Two hook carriers slide up and down at the sides of a hanging curtain opener. Tie them together so that they always move as one. Uneven pull adds up to 7 N to one hook and takes as much off the other. A user may also push up one side alone, against a 24 N spring on each side.

Datum: x from the middle, y from the base, z forward from the seam, all with the hooks in the highest glider eyes they serve. The carriers travel 19 mm down and 5 mm up from there.
- Each carrier has a 5 mm horn at (±26, 88.5), tip at z = 3.3, with a pilot hole for a 2.2 x 9.5 screw. A spring loop lies round its root, up to z = 1.1, and must not come off. The carrier's lower end face is at y = 92.6.
- Hook shanks, 3 mm wire, stand at x = ±26.5, z = 0, above y = 95.5. They must not leave their beds forwards.
- Fixed parts in the way: side walls at x = ±32.8, a light guide up to y = 21, plugs from y = 55.2, screw heads up to z = 8, two posts at x = ±31.4 to ±32.6 and y = 47.5 to 49.5 that end at z = 10.05, and ribs in front at z = 12.75. A gear case fills the middle above y = 71. It stays within x = ±20.6, but for two ears that reach ±22.9 above y = 102.

Quantity: 100,000 a year.

Between the light guide and the plugs there are 34 mm, and the travel uses 24. That leaves 10 mm for a crossbar, so I make it 8 mm high, from y = 41.5 to 49.5. Two arms rise from it outside the gear case, which makes a U.

The plate is 2.2 mm thick and runs 0.25 mm behind the front ribs. If the bar takes the whole couple of the uneven pull, 7 × 53 = 371 N mm, it sees 371 ÷ 23.5 = 16 MPa, which suits moulded acetal. A push on one side alone loads it harder and must be tested.

Each arm carries a 7.6 mm pillar that fits over the horn and ends at z = 1.3, which shuts the spring's loop in. A flat on the pillar meets the carrier's end and keeps the two square. A 2 mm finger at the top of each arm stops 0.25 mm in front of the hook's shank. Two screws, sunk in the pillars, do all the fastening.

CAD program (build123d, mm):

```python
"""Yoke."""

import math
from build123d import *

LEFT, RIGHT = -1, 1
SIDES = (LEFT, RIGHT)
DRAFT, RIB_DRAFT = 1, 0.6  # the small radii at the roots of ribs and bosses are left off
RIB = 1.2
PLAY = 0.25  # between moulded pieces that slide
LEAD = 0.3  # lead-in chamfers
CASE_SCREWS = {"upper": (19.3, 106), "lower": (26, 11.5)}  # x and y of the housing's screws; the horns stand at the x of the lower ones
SCREW_CLEAR = 2.4
WELL_D = 4.8
WELL_FLOOR = 3.5
HOOK_X = 26.5
WIRE = 3
FOOT_Y = 95.5
CARRIER_BOTTOM = 92.6
HORN_Y = 88.5
HORN_D = 5
HORN_TIP = 3.3
YOKE_LEVEL, YOKE_T, YOKE_IN, YOKE_OUT, YOKE_BAR, YOKE_R = 10.3, 2.2, 21.8, 32.5, (41.5, 49.5), 3
PILLAR_D, PILLAR_END, PILLAR_PLAY = 7.6, 1.3, 0.05  # it goes over the horn and shuts the spring's loop in
KEEPER_W, KEEPER_Y = 2, (FOOT_Y, 102.5)  # a finger at the end of each arm keeps the hook's shank on the carrier's saddle
SPRING_X, POST_Y = CASE_SCREWS["lower"]
BASE = (Align.CENTER, Align.CENTER, Align.MIN)


def tan(degrees):
    return math.tan(math.radians(degrees))


def both_sides(point):
    return [(side * point[0], point[1]) for side in SIDES]


def drafted(sketch, root, tip, draft=RIB_DRAFT, mode=Mode.ADD):
    """A flat outline, true at the level of its root, that narrows toward its tip."""
    extrude(sketch.moved(Pos(0, 0, root)), abs(tip - root), dir=(0, 0, math.copysign(1, tip - root)), taper=draft, mode=mode)


def peg(places, d, root, tip, draft=RIB_DRAFT, mode=Mode.ADD):
    """Round bosses or holes of diameter d at the level of the tip, wider toward the root."""
    high = abs(tip - root)
    with Locations(*[Plane((x, y, root), (1, 0, 0), (0, 0, tip - root)) for x, y in places]):
        if draft:
            Cone(d / 2 + high * tan(draft), d / 2, high, align=BASE, mode=mode)
        else:
            Cylinder(d / 2, high, align=BASE, mode=mode)


def hole(places, d, mouth, end, draft=0, lead=0):
    """Holes of diameter d at the mouth, with a lead-in there."""
    peg(places, d - 2 * abs(end - mouth) * tan(draft), mouth, end, draft, Mode.SUBTRACT)
    if lead:
        peg(places, d - lead, mouth, mouth + math.copysign(1.5 * lead, end - mouth), 45, Mode.SUBTRACT)


def block(xs, ys, root, tip, draft=RIB_DRAFT, mode=Mode.ADD):
    """A rib or pocket that spans xs and ys at the level of its tip, wider toward the root."""
    grown = 2 * abs(tip - root) * tan(draft)
    with BuildSketch() as foot:
        with Locations((sum(xs) / 2, sum(ys) / 2)):
            Rectangle(abs(xs[1] - xs[0]) + grown, abs(ys[1] - ys[0]) + grown)
    drafted(foot.sketch, root, tip, draft, mode)


def about(middle, width):
    return middle - width / 2, middle + width / 2


horns, top, face = both_sides((SPRING_X, HORN_Y)), CARRIER_BOTTOM + 0.5, YOKE_LEVEL + YOKE_T
tip = KEEPER_Y[1] + LEAD
right = [(YOKE_OUT, YOKE_BAR[0]), (YOKE_OUT, top), (HOOK_X + KEEPER_W, tip), (HOOK_X - KEEPER_W, tip), (YOKE_IN, top), (YOKE_IN, YOKE_BAR[1])]
with BuildPart() as yoke:
    with BuildSketch() as plan:
        Polygon(*right, *[(-x, y) for x, y in reversed(right)], align=None)
        fillet(plan.vertices().group_by(Axis.Y)[1], YOKE_R)
        fillet(plan.vertices().group_by(Axis.Y)[0] + plan.vertices().group_by(Axis.Y)[-1], 2 * LEAD)
    drafted(plan.sketch, YOKE_LEVEL, face, DRAFT)
    peg(horns, PILLAR_D, YOKE_LEVEL, PILLAR_END)
    for hand in SIDES:  # a flat on each pillar, against the carrier's end, clocks it
        block(about(hand * HOOK_X, KEEPER_W), KEEPER_Y, YOKE_LEVEL, WIRE / 2 + PLAY)
        block(about(hand * SPRING_X, PILLAR_D), (CARRIER_BOTTOM - PILLAR_PLAY - RIB, CARRIER_BOTTOM - PILLAR_PLAY), YOKE_LEVEL, PILLAR_END)
    hole(horns, HORN_D + PILLAR_PLAY, PILLAR_END, HORN_TIP, lead=LEAD)
    peg(horns, WELL_D, face, HORN_TIP + WELL_FLOOR, mode=Mode.SUBTRACT)
    hole(horns, SCREW_CLEAR, HORN_TIP, HORN_TIP + WELL_FLOOR)

result = yoke.part
```
